In this artificial finger the middle link carries the fingertip. A sensing sleeve spans both, and it can only stretch a little; that is why the end joint moves so few degrees.

Taken from the inner pin, toward the tip:
- Inner joint: fork slot 9.7 mm, 3 mm pin tight in the fork, 0 to 90°. The stop face for the straight finger is 4 mm from the pin, tipped 40° to the back.
- End joint: pin at 23 mm. The fingertip has a 9.2 mm tongue and an end face 4 mm from the pin, tipped 35°. It must move from 11° to 35° only.
- Return springs on both pins: 6 mm across, 5.6 mm long, legs 9 mm.
- Tendon: 40 N, 4 mm palmward of the pins, led by a 3 x 5 mm bar at 14 mm.
- Sleeve: 16 mm wide inside, button hole at 18 mm and contacts at 12 mm, both on the thumb's side. The 1.2 mm lead leaves there toward the knuckle.
- Sideways push: 4 N, 61 mm out.
- 30 a year.

The end joint's short range is set by the shape alone. The fork ends in two faces, tipped 24° and 0°, and the fingertip's own face of 35° meets one at 11° of bend and the other at 35°. No separate stop is needed, and the sleeve can't be overstretched.

With only 23 mm between the pins, both springs' legs share one channel, 6 mm wide, that runs through the link. The legs press on its back wall; the tendon keeps to the palm side, where the bar crosses in a blind pocket.

The tongue's two lugs are 1.6 mm thick, with the spring between them. The push gives 4 x 61 / 7.6 = 32 N on a lug, or about 5 MPa beside the pin, which PA12 takes easily. Powder printing forms the crossing channels; the holes are reamed, 3.1 mm in the tongue and 2.95 mm in the fork.

The lead's groove runs only from the contacts to the inner end, so the outer fork keeps both cheeks whole. A stud on the same flank holds the sleeve.

The model, in build123d:

```python
"""Middle segment."""

import math
from bisect import bisect
from collections import namedtuple
from functools import cache
from itertools import accumulate
from build123d import *

GAP = 0.15                          # between printed pieces that don't move
FAR = 60                            # length of cuts that run right out of a piece
FULL_RANGE, END_RANGE, THUMB_RANGE = 90, 24, 60
END_STOP = 11                       # the end joint stays bent this much when the finger is open
ROOT_SLOPE, MIDDLE_SLOPE, TIP_SLOPE = -20, -40, -35   # lean of each segment's inner end face
FACE_OFFSET = 4                     # pin to the end faces, which are the stops
BACK = 9.5                          # pin to the back of a segment
FULLNESS = 3                        # of a digit's section: 2 would be an ellipse
EDGE_R, PAD_AT_FORK = 1.2, 5
ROOT_SWELL = 0.3                    # a root segment is so much fuller in its middle, where its sleeve lies, and leaner at its ends
PIN_TIGHT = 2.95
PIN_FREE = 3.1
TONGUE_W, TONGUE_R, FORK_W, FORK_R = 9.2, 3.5, 9.7, 5.8
CHANNEL_W, CHANNEL_PALM = 6, 5
TENDON_Y = 4
NOTCH_W, LIP_DOWN, LIP_R = 2, 4.5, 1.5              # in a bent joint the tendon runs through a notch in the fork, over a round lip
BAR_W = 3
BAR_H = 5
BAR_SEAT = 4.5
WIRE_D = 0.6
COIL_R = 2.7
LEG = 9
KNOT_D = 2
LEAD_FLOOR = 6.5
LEAD_GROOVE_W = 2
LEAD_BEND_R, PAD_Z, PAD_ROOM = 6, 12, 4.8           # room for its bend round the pin, and for the solder joints on the film's pad
KNUCKLE_W = 15
FOLD_ROOM = 17.5                                    # the palm is cut away so far under a folded finger
Segment = namedtuple("Segment", "length width pad slope joint bar_z flank")
WIDE, NARROW = 16, 15
MIDDLE_JOINT = (MIDDLE_SLOPE, 0, FULL_RANGE)
END_JOINT = (TIP_SLOPE, END_STOP, END_RANGE)
THUMB_END_JOINT = (TIP_SLOPE, 0, THUMB_RANGE)
SEGMENTS = {
    "Root segment": Segment(30, WIDE, 12.5, ROOT_SLOPE, MIDDLE_JOINT, 16, -1),
    "Long root segment": Segment(32, WIDE, 13.5, ROOT_SLOPE, MIDDLE_JOINT, 18, -1),
    "Short root segment": Segment(25, NARROW, 10, ROOT_SLOPE, MIDDLE_JOINT, 13, -1),
    "Middle segment": Segment(23, WIDE, 13, MIDDLE_SLOPE, END_JOINT, 14, -1),
    "Short middle segment": Segment(22, NARROW, 9.5, MIDDLE_SLOPE, END_JOINT, 13.5, -1),
    "Fingertip": Segment(26, WIDE, 11, TIP_SLOPE, None, 13, None),
    "Long fingertip": Segment(31, WIDE, 13, TIP_SLOPE, None, 18, None),
    "Short fingertip": Segment(25, NARROW, 9, TIP_SLOPE, None, 12, None),
    "Thumb segment": Segment(28, WIDE, 12, ROOT_SLOPE, THUMB_END_JOINT, 15, 1),
    "Thumb tip": Segment(26, WIDE, 11, TIP_SLOPE, None, 13, 1),
}
CUP_W = 28                          # half width of the palm's hollow
SKIN = 1
STUD_NECK = 2.4
STUD_HEAD = (3.6, 0.8)
FLANK_STUD = (-2.5, 18)
ROOT_HEM = (3.5, 11)                                # on the back and the flank: the hem falls back
LAP_LIFT = 1.2
LAP_FROM = 2
UP = (Align.CENTER, Align.CENTER, Align.MIN)


def sin(degrees):
    return math.sin(math.radians(degrees))


def cos(degrees):
    return math.cos(math.radians(degrees))


def tan(degrees):
    return math.tan(math.radians(degrees))


def blend(rows, run, s):
    """The row at s, on curves that pass through the rows (which stand at run) and never overshoot them."""
    def rate(k):
        return [(b - a) / (run[k + 1] - run[k]) for a, b in zip(rows[k], rows[k + 1])]

    def slope(k):
        before, after = rate(max(k - 1, 0)), rate(min(k, len(rows) - 2))
        return [2 * p * q / (p + q) if p * q > 0 else 0 for p, q in zip(before, after)]

    k = min(max(bisect(run, s) - 1, 0), len(rows) - 2)
    h = run[k + 1] - run[k]
    t = (s - run[k]) / h
    return tuple((1 + 2 * t) * (1 - t) ** 2 * a + t * (1 - t) ** 2 * h * p + t * t * (3 - 2 * t) * b + t * t * (t - 1) * h * q
                 for a, b, p, q in zip(rows[k], rows[k + 1], slope(k), slope(k + 1)))


def girth_point(row, angle, grow=0):
    """The point of a row's outline at an angle from the middle of the back toward +x."""
    z, left, right, back, front, mid, n_back, n_front, cup = row
    u, v = sin(angle), -cos(angle)
    n, depth = (n_front, front - mid) if v > 0 else (n_back, mid - back)
    r = (abs(u) ** n + abs(v) ** n) ** (-1 / n)
    x = (left + right) / 2 + ((right - left) / 2 + grow) * r * u
    hollow = cup * math.exp(-(x / CUP_W) ** 2) * max(v, 0) ** 2
    return Vector(x, mid + (depth + grow) * r * v - hollow, z)


def girth(row, grow=0, count=24):
    points = [girth_point(row, 180 + 360 * k / count, grow) for k in range(count)]
    return Wire([Edge.make_spline(points, periodic=True, parameters=list(range(count + 1)))])


@cache
def body(rows, grow=0, count=18):
    """A smooth solid along z through the rows, lofted at even steps; grow swells it all round."""
    run = [0, *accumulate(math.hypot(b[0] - a[0], max(abs(q - p) for p, q in zip(a[1:5], b[1:5]))) for a, b in zip(rows, rows[1:]))]
    return Solid.make_loft([girth(blend(rows, run, run[-1] * k / (count - 1)), grow) for k in range(count)])


def slab(x=(-2 * FAR, 2 * FAR), y=(-2 * FAR, 2 * FAR), z=(-2 * FAR, 3 * FAR)):
    return Solid.make_box(x[1] - x[0], y[1] - y[0], z[1] - z[0], Plane((x[0], y[0], z[0])))


def rod(a, b, d, before=0, beyond=0):
    """A cylinder from a to b, lengthened at either end."""
    a, way = Vector(a), Vector(b) - Vector(a)
    return Solid.make_cylinder(d / 2, way.length + before + beyond, Plane(a - way.normalized() * before, z_dir=way))


def facing(at, way):
    """A place at this point whose z looks that way."""
    return Plane(at, z_dir=way).location


def face_point(lean, along):
    """(y, z) on an end face that leans toward the palm, measured from the foot of the pin."""
    return FACE_OFFSET * sin(lean) + along * cos(lean), FACE_OFFSET * cos(lean) - along * sin(lean)


@cache
def beyond_gable(joint, half_width, reach=25, shelf=False):
    """What lies beyond a fork's two stop faces. Their ridge is rounded, to clear the next segment as it turns."""
    slope, stop, span = joint
    first, last = slope + stop, slope + stop + span
    ridge = face_point(first, FACE_OFFSET * tan(span / 2))
    back, palm = face_point(first, -reach), face_point(last, FOLD_ROOM if shelf else reach)
    with BuildPart() as part:
        with BuildSketch(Plane.YZ) as side:
            Polygon(back, ridge, palm, (FAR, palm[1]), (FAR, FAR), (back[0], FAR), align=None)
            fillet(side.vertices().sort_by_distance((*ridge, 0))[0], FACE_OFFSET + 0.4 / (1 / cos(span / 2) - 1))
        extrude(amount=half_width, both=True)
    return part.part


@cache
def fork_room():
    """Slot for the next tongue, pin hole, the channel for spring leg and tendon, and the tendon's notch."""
    with BuildPart() as part:
        with BuildSketch(Plane.YZ):
            Circle(FORK_R)
        extrude(amount=FORK_W / 2, both=True)
        add(channel(-LEG - 2, FORK_R))
        add(rod((KNUCKLE_W, 0, 0), (-KNUCKLE_W, 0, 0), PIN_TIGHT))
        with BuildSketch(Plane.YZ) as notch:
            Polygon((0, -LEG), (CHANNEL_PALM, -LEG), (CHANNEL_PALM, -LIP_DOWN), (FOLD_ROOM, -LIP_DOWN), (FOLD_ROOM, FORK_R), (0, FORK_R), align=None)
            fillet(notch.vertices().sort_by_distance((CHANNEL_PALM, -LIP_DOWN, 0))[0], LIP_R)
        extrude(amount=NOTCH_W / 2, both=True)
    return part.part


def channel(low, high):
    return slab((-CHANNEL_W / 2, CHANNEL_W / 2), (-COIL_R - WIRE_D / 2, CHANNEL_PALM), (low, high))


@cache
def lead_room(flank, low, high, d):
    """The groove for the skin's lead in a flank, from low to a round room at high."""
    with BuildPart() as part:
        with BuildSketch(Plane.YZ.offset(flank * LEAD_FLOOR)):
            with Locations((0, high)):
                Circle(d / 2)
                Rectangle(LEAD_GROOVE_W, high - low, align=(Align.CENTER, Align.MAX))
        extrude(amount=flank * WIDE / 2)
    return part.part


def is_root(size):
    return size.slope == ROOT_SLOPE


def segment_rows(size):
    half, full = size.width / 2, (0, FULLNESS, FULLNESS, 0)
    if size.joint:
        swell = ROOT_SWELL * is_root(size)
        return ((-7, 0.4 - half, half - 0.4, swell - BACK, size.pad - 5, *full), (size.bar_z - 1, -half - swell, half + swell, -BACK - swell, size.pad, *full),
                (size.length + 7, swell - half, half - swell, swell - BACK, PAD_AT_FORK, *full))
    rows = [(-7, -half, half, -BACK, size.pad, *full), (size.bar_z - 3, -half, half, -BACK, size.pad, *full)]
    nose_z, nose_y = rows[-1][0], -4
    for along, girth_left in ((0.3, 0.96), (0.55, 0.85), (0.75, 0.69), (0.9, 0.49), (0.97, 0.3), (1, 0.1)):
        n = FULLNESS - (FULLNESS - 2) * along
        rows.append((nose_z + along * (size.length - nose_z), -half * girth_left ** 0.8, half * girth_left ** 0.8,
                     nose_y + (-BACK - nose_y) * girth_left ** 0.6, nose_y + (size.pad - nose_y) * girth_left, nose_y * (1 - girth_left), n, n, 0))
    return tuple(rows)


def flare(size):
    """How fast the sleeve of a root segment widens."""
    return LAP_LIFT / (size.length - LAP_FROM - ROOT_HEM[0]) * is_root(size)


def stud_place(size):
    """On the inner face of a segment's sleeve, on the side of the lead."""
    side, (y, z) = size.flank or -1, FLANK_STUD
    return facing((side * (size.width / 2 + flare(size) * (z - ROOT_HEM[0])), y, z), (side, 0, -flare(size)))


@cache
def stud(skin, root):
    """Reaches so far under the inner face of a skin of this thickness."""
    with BuildPart() as part:
        with Locations((0, 0, skin + GAP)):
            Cylinder(STUD_HEAD[0] / 2, STUD_HEAD[1], align=UP)
        fillet(part.faces().sort_by(Axis.Z)[-1].edges(), STUD_HEAD[1] - 0.1)
        add(rod((0, 0, -root), (0, 0, skin + GAP), STUD_NECK))
    return part.part


size = SEGMENTS["Middle segment"]

inner_face = Plane((0, *face_point(size.slope, 0)), x_dir=(1, 0, 0), z_dir=(0, sin(size.slope), cos(size.slope)))
with BuildPart() as part:
    add(body(segment_rows(size), count=7 if size.joint else 16))
    split(bisect_by=inner_face)
    if size.joint:
        add(Pos(Z=size.length) * beyond_gable(size.joint, size.width), mode=Mode.SUBTRACT)
    ends = [face for face in part.faces() if face.geom_type != GeomType.BSPLINE and face.area > 10]
    fillet([edge for face in ends for edge in face.edges() if edge.geom_type == GeomType.BSPLINE], EDGE_R)
    with BuildSketch(Plane.YZ):
        Circle(TONGUE_R)
        Rectangle(2 * TONGUE_R, FACE_OFFSET + 1, rotation=-size.slope, align=(Align.CENTER, Align.MIN))
    extrude(amount=TONGUE_W / 2, both=True)
    add(rod((-TONGUE_W, 0, 0), (TONGUE_W, 0, 0), PIN_FREE), mode=Mode.SUBTRACT)
    spring_room = slab((-CHANNEL_W / 2, CHANNEL_W / 2), (-FORK_R, FORK_R), (-FORK_R, FORK_R))
    add(spring_room.split(inner_face, Keep.BOTTOM), mode=Mode.SUBTRACT)
    add(channel(-FORK_R, size.length if size.joint else size.bar_z), mode=Mode.SUBTRACT)
    if size.joint:
        add(Pos(Z=size.length) * fork_room(), mode=Mode.SUBTRACT)
    else:  # the tendon is fed in through the pad; its ferrule and knot lie in this hole
        add(rod((0, TENDON_Y, size.bar_z), (0, TENDON_Y, size.length), KNOT_D + 1), mode=Mode.SUBTRACT)
    with Locations((-BAR_SEAT, TENDON_Y, size.bar_z)):
        Box(size.width, BAR_W + GAP, BAR_H + GAP, align=(Align.MIN, Align.CENTER, Align.CENTER), mode=Mode.SUBTRACT)
    if size.flank:
        add(lead_room(size.flank, 0, PAD_Z, PAD_ROOM), mode=Mode.SUBTRACT)
    if is_root(size):
        add(lead_room(size.flank, PAD_Z, size.length, 2 * LEAD_BEND_R), mode=Mode.SUBTRACT)
    add(stud_place(size) * stud(SKIN, 2.5))

result = part.part
```
